- Closes the opening over a small pinion and keeps powder out; removed by hand for service.
- Datum: pinion axis; depth measured from the housing's front face (mm).
- Opening: 22.05 bore with a 20° lead-in 0.9 deep.
- Seal: O-ring 20 × 1.
- The pinion's hub, 11 in diameter, turns and stands 2 proud of the front face. The pinion's teeth, 15.8 across, begin 4 inside it.
- The toothed rod that the pinion drives, 10 in diameter, slides across the opening's edge, its axis 10.9 from the pinion's. Its front lies 3 inside the face, and its hole, 12 in diameter, breaks into the bore from 2 deep.
- Four countersunk screw heads, 6.7 across, lie flush at 21.9 from the axis.
- A hose runs past in front; keep within 6 of the face.
- No load but the pull of fingers.
- One for each machine, 40 machines a year.

With no load to carry, the cap can hold by its O-ring alone and come off without a tool. It is turned from acetal rod, which needs no coating and does not scratch the bore.

The plug is 21.95 mm in diameter and 2.8 mm deep, so it stops 1.2 mm short of the teeth and 0.2 mm short of the sliding rod; it must not be made deeper. Its groove is 20.45 mm in diameter, which leaves 0.8 mm for a 1 mm cord: about 20 % squeeze. The groove sits deep enough for the ring to rest beyond the lead-in, and ends 2 mm deep, where the rod's hole breaks into the bore.

A 15 mm hollow clears the turning hub by 2 mm all round and by 0.4 mm at its end. The web in front is still 1.5 mm thick.

The flange is 30 mm across, enough for fingertips, and stays clear of the screw heads. At 4.5 mm it keeps inside the hose's limit. Its face has a shallow dish.

The model, in OpenSCAD:

```openscad
// Pinion cap.

$fn = 96;

hub_d = 11;

// cap over the pinion
knob_d = 30;
knob_t = 4.5;
knob_plug = 2.8;
knob_dish = [22, 0.6];  // diameter, depth
knob_hollow = 2.4;

// for an O-ring 20 x 1
knob_plug_d = 21.95;
knob_groove_d = 20.45;
knob_groove = [-2, -0.7];  // from, to in z

plug = knob_plug_d / 2;
seat = knob_groove_d / 2;
r = knob_d / 2;
dish = knob_t - knob_dish[1];

module cap() {
    rotate_extrude()
        polygon([
            [0, dish],
            [knob_dish[0] / 2, dish],
            [knob_dish[0] / 2, knob_t],
            [r - 1, knob_t],
            [r, knob_t - 1],
            [r, 0],
            [plug, 0],
            [plug, knob_groove[1]],
            [seat, knob_groove[1]],
            [seat, knob_groove[0]],
            [plug, knob_groove[0]],
            [plug, 0.3 - knob_plug],
            [plug - 0.3, -knob_plug],
            [hub_d / 2 + 2, -knob_plug],
            [hub_d / 2 + 2, knob_hollow],
            [0, knob_hollow]
        ]);
}

cap();
```
